A golf trolley's 2.7 kg battery pack drops into a bay, must stay there over bumps and comes out by hand; this part is its body, open at the top, and 2,500 are needed a year. From the middle of the pack's underside, the bay is 250.6 mm long and 78.6 mm wide at that height and widens upward by 0.6° a side; its front wall is solid for 88 mm either way, its back is only two ribs at ±84 mm, and each end is open across its middle 30 mm, with a ledge 20 mm wide, 49.5 mm up, whose edge lies 137.5 mm out, and a wall behind it at 141.5 mm. Inside go a cell block of 208 × 70 × 66 mm and a blade connector of 14 × 26 mm that faces down 106 mm to the right, and the pack must not go in the wrong way round.

Lithium cells ask for a flame-retardant case that survives a drop, hence PC-ABS V0. The box is 250 × 78 mm at its foot and 74 mm high, with 2.5 mm walls. Its sides open by 0.6°, the same as the bay's, so it releases from the mould and also sits snug at every height.

Each end carries a moulded latch: a leg 2.5 mm thick that rises from the foot and has a 3 mm barb under the bay's ledge. The leg is free for about 46 mm up to the barb, so bending it 3 mm strains the plastic by only about 0.5 %. It runs on up to 70 mm as a finger tab, so the hand that lifts the pack also frees it.

A rib stands out 6 mm at the back, 40 mm right of the middle. Turned round, it meets the bay's solid front wall. A window in the floor lets the connector through. It is 14.2 × 26.2 mm, 0.1 mm a side more than the connector, because a window of the connector's own 14 × 26 mm, moulded 0.1 mm small, would not take it.

The model, in build123d:

```python
"""Battery case. A latch at each end snaps under the bay's ledge; the fingers that lift the pack press them in."""

import math
from build123d import *

X = Vector(1, 0, 0)
Z = Vector(0, 0, 1)
CUT = Mode.SUBTRACT
BATTERY_L = 250
BATTERY_W = 78
BATTERY_H = 74
BATTERY_WALL = 2.5
BATTERY_PLUG_X = 106
KEY_X = 40
KEY_H = 6
CLIP_X = 134
CLIP_W = 24
CLIP_T = 2.5
CLIP_H = 70
BARB_Z = 49
BARB = 3


def tan(degrees):
    return math.tan(math.radians(degrees))


def slab(at, width, length, height, draft=0.0, radius=0.0, mode=Mode.ADD):
    """A block, rib or pocket that stands on a point or a plane; a negative height hangs it under."""
    plane = at if isinstance(at, Plane) else Plane(origin=at)
    ends = []
    for z in (0, height):
        less = abs(z) * tan(draft)
        with BuildSketch(plane.offset(z)) as end:
            if radius:
                RectangleRounded(width - 2 * less, length - 2 * less, radius - less)
            else:
                Rectangle(width - 2 * less, length - 2 * less)
        ends.append(end.sketch)
    return loft(ends, ruled=True, mode=mode) if draft else extrude(ends[0], height, dir=plane.z_dir, mode=mode)


CASE_DRAFT = 0.6
BATTERY_PLUG = (14, 26, 16)
PLUG_PLAY = 0.2  # of the connector in its window, both sides together


def clip_side():
    """A latch from the side, (x, z): the wall's pad, the foot, and the spring leg with its barb and finger tab."""
    lean, wall, back = tan(CASE_DRAFT), BATTERY_L / 2, CLIP_X + CLIP_T
    return [(wall - 4, 0), (back, 0), (back + (BARB_Z - 9) * lean, BARB_Z - 9), (back + BARB_Z * lean + BARB, BARB_Z - 1.5), (back + BARB_Z * lean + BARB + 0.02, BARB_Z), (back + BARB_Z * lean, BARB_Z),
            (back + 0.25, CLIP_H), (CLIP_X + CLIP_H * lean, CLIP_H), (CLIP_X, CLIP_T), (wall + 1.6, CLIP_T), (wall + 0.85, BATTERY_H), (wall - 4, BATTERY_H)]


def clip_width():
    with BuildPart() as room:
        slab(Vector(), 2 * BATTERY_L, CLIP_W, BATTERY_H, -CASE_DRAFT)
    return room.part


with BuildPart() as case:
    slab(Vector(), BATTERY_L, BATTERY_W, BATTERY_H, -CASE_DRAFT, 7)
    fillet(case.edges().group_by(Axis.Z)[0], 3)
    with BuildPart():
        with BuildSketch(Plane.XZ):
            Polygon(*clip_side(), align=None)
            mirror(about=Plane.YZ)
        extrude(amount=CLIP_W, both=True)
        add(clip_width(), mode=Mode.INTERSECT)
    slab(Vector(KEY_X, -(BATTERY_W + KEY_H - 3) / 2), 1.6, KEY_H + 3, BATTERY_H, -CASE_DRAFT)
    slab(Z * BATTERY_WALL, BATTERY_L - 2 * BATTERY_WALL, BATTERY_W - 2 * BATTERY_WALL, BATTERY_H, -CASE_DRAFT, 7 - BATTERY_WALL, CUT)
    slab(X * BATTERY_PLUG_X, BATTERY_PLUG[0] + PLUG_PLAY, BATTERY_PLUG[1] + PLUG_PLAY, BATTERY_WALL, mode=CUT)

result = case.part
```
